The propeller's duct swings with a vertical steering stock. Two of these pieces, one above the propeller and one below, join the stock to the duct's front hoop; four a year.

Datum: where the propeller's axis crosses the stock's. The stock is round stainless bar, 44.45 mm across. The hoop is steel tube, 41.3 mm across, bent to a ring of 281.4 mm centre radius round the propeller's axis, and its plane lies 71 mm aft of the stock's axis. The joint never has to come apart.

Count on 800 N at the hoop in any direction, on one piece alone, for the case where the other side has taken a knock. It works in sea water and in the propeller's inflow, so keep it thin across the stream.

A flat plate in the plane of stock and propeller axis shows the water only its edge. I cut it from 9.53 mm S355, which welds readily to the hoop, and to the stainless stock with the right filler.

The worst load is sideways, across the plate. From the hoop's centre to the stock's surface is 49 mm, so 800 N gives 39 N m at the foot. I make the foot 100 mm long: 39 000 / (100 × 9.53² / 6) = 26 MPa, with plenty left for knocks and weld flaws.

The plate narrows toward the hoop and ends in a round saddle, 0.2 mm larger in radius than the tube. The tube drops into it. Two saddles alone would let the hoop swing about the line between them, but the two stays that hold its sides to the motor's sleeve end in the same saddle, and on all four it lies right for welding without a jig. The laser cuts saddle and outline together.

CAD program (build123d, mm):

```python
"""Duct lug."""

from collections import namedtuple
from math import radians, tan
from build123d import *

PLATE = 9.53
FIT = 0.2
STOCK_D = 44.45
NOSE_TUBE = 41.275
NOSE_TUBE_R = 281.4
NOSE_TUBE_Z = 71
Via = namedtuple("Via", "u v")  # a point that an arc passes on its way between two corners


def outline(*corners, bevel=False):
    """A face through corners (u, v). A third number rounds that corner, or chamfers it with bevel."""
    points, ends, edges = [Vector(c[0], c[1]) for c in corners], [], []
    for k, (corner, p) in enumerate(zip(corners, points)):
        if len(corner) == 2:
            ends.append((p, p))
            continue
        a, b = (points[k - 1] - p).normalized(), (points[(k + 1) % len(points)] - p).normalized()
        half = radians(a.get_angle(b)) / 2
        back = corner[2] if bevel else corner[2] / tan(half)
        ends.append((p + a * back, p + b * back))
    for k, corner in enumerate(corners):
        (start, end), after = ends[k], (k + 1) % len(corners)
        if isinstance(corner, Via):
            edges.append(Edge.make_three_point_arc(ends[k - 1][1], start, ends[after][0]))
            continue
        if len(corner) == 3:
            edges.append(Edge.make_line(start, end) if bevel else Edge.make_tangent_arc(start, points[k] - start, end))
        if not isinstance(corners[after], Via) and (ends[after][0] - end).length > 1e-6:
            edges.append(Edge.make_line(end, ends[after][0]))
    return Face(Wire(edges))


def holes(d, *points):
    with Locations(*points):
        Circle(d / 2, mode=Mode.SUBTRACT)


def duct_arm(*corners):
    """A plate that ends on the duct's front hoop. From the datum, x runs out along the stock and y aft; the plane of the two axes is at z = PLATE / 2."""
    with BuildPart() as arm:
        with BuildSketch():
            add(outline(*corners))
            holes(NOSE_TUBE + 2 * FIT, (NOSE_TUBE_R, NOSE_TUBE_Z))
        extrude(amount=PLATE)
    return arm.part


result = duct_arm((225, STOCK_D / 2), (325, STOCK_D / 2), (NOSE_TUBE_R + 18, NOSE_TUBE_Z - 8), (NOSE_TUBE_R - 18, NOSE_TUBE_Z - 8))
```
